- Function: hinge pin for two steel plates that turn on each other in a garden cutter.
- Plates: 5 mm each with 0.1 mm between them; both holes reamed to 10.5 mm.
- Behind the plates: a 2 mm washer with a 10.5 mm bore and an M10 locknut, 11.4 mm high.
- The user must be able to take up end play as the plates wear, with an ordinary key from the front.
- The nearest neighbouring hinge is 32.5 mm away, with the same bolt.
- Load: 8.1 kN of shear between the plates in a rated cut, about 14 kN in misuse.
- Greased, but open to rain.
- Quantity: 160,000 a year, four to a tool.

A thread in the shear plane would wear the holes and weaken the bolt, so a plain 10.35 mm shoulder runs through the front plate and most of the rear one. Its shear is 8,100 / 84 = 96 MPa, or about 165 MPa in misuse, which suits 23MnB4 hardened to class 10.9.

The shoulder is 9.2 mm long and the plates stack to 10.1 mm. It therefore never reaches the washer, and the locknut can keep closing the joint as the faces wear. The M10 thread begins inside the washer, and the 25.5 mm length carries it right through the nut.

At 160,000 a year the bolt is cold-headed in two blows and its thread rolled. The domed head is 20 mm across and 4 mm high, low enough to head from the wire and clear of the next bolt. It has a socket for a 6 mm key. The key alone does not take up end play, because the locknut grips the thread and turns with the bolt: as drawn, the user must also hold the nut from behind with a 16 mm spanner, which misses the need. The bolt can stay, but the plain washer must become a 2 mm keeper, with a short lug in a new hole in the rear plate and two edges turned up against the nut's flats. Zinc plating protects it.

The model, in OpenSCAD:

```openscad
// Joint bolt.

$fn = 96;

BOLT_HEAD = 20;
BOLT_HEAD_HEIGHT = 4;
BOLT_RIM = 1.2;
SOCKET = 6;  // for a 6 mm hexagon key
SOCKET_DEPTH = 3;
SHOULDER = 10.35;
SHOULDER_LENGTH = 9.2;
BOLT_D = 10;
BOLT_LENGTH = 25.5;

tip = -BOLT_LENGTH;
r = BOLT_D / 2;
eps = 0.01;

// points of an arc about c, from angle a to angle b
function arc(c, radius, a, b, n) =
    [for (i = [0:n]) let (t = a + (b - a) * i / n) c + radius * [cos(t), sin(t)]];

// points of a counterclockwise arc of less than half a turn, from p to q
function radius_arc(p, q, radius, n) =
    let (
        d = q - p,
        h = sqrt(radius * radius - d * d / 4),
        c = (p + q) / 2 + h * [-d[1], d[0]] / norm(d)
    )
    arc(c, radius, atan2(p[1] - c[1], p[0] - c[0]), atan2(q[1] - c[1], q[0] - c[0]), n);

module bolt() {
    rotate_extrude()
        polygon(concat(
            [
                [0, BOLT_HEAD_HEIGHT],
                [0, tip],
                [r - 0.6, tip],
                [r, tip + 0.6],
                [r, -SHOULDER_LENGTH],
                [SHOULDER / 2, -SHOULDER_LENGTH]
            ],
            arc([SHOULDER / 2 + 0.2, -0.2], 0.2, 180, 90, 12),  // 0.2 fillet under the head
            [[BOLT_HEAD / 2, 0]],
            radius_arc([BOLT_HEAD / 2, BOLT_RIM], [SOCKET * 0.7, BOLT_HEAD_HEIGHT], 14, 24)
        ));
}

module hex_socket() {
    translate([0, 0, BOLT_HEAD_HEIGHT - SOCKET_DEPTH])
        cylinder(d = SOCKET / cos(30), h = SOCKET_DEPTH + eps, $fn = 6);
}

difference() {
    bolt();
    hex_socket();
}
```
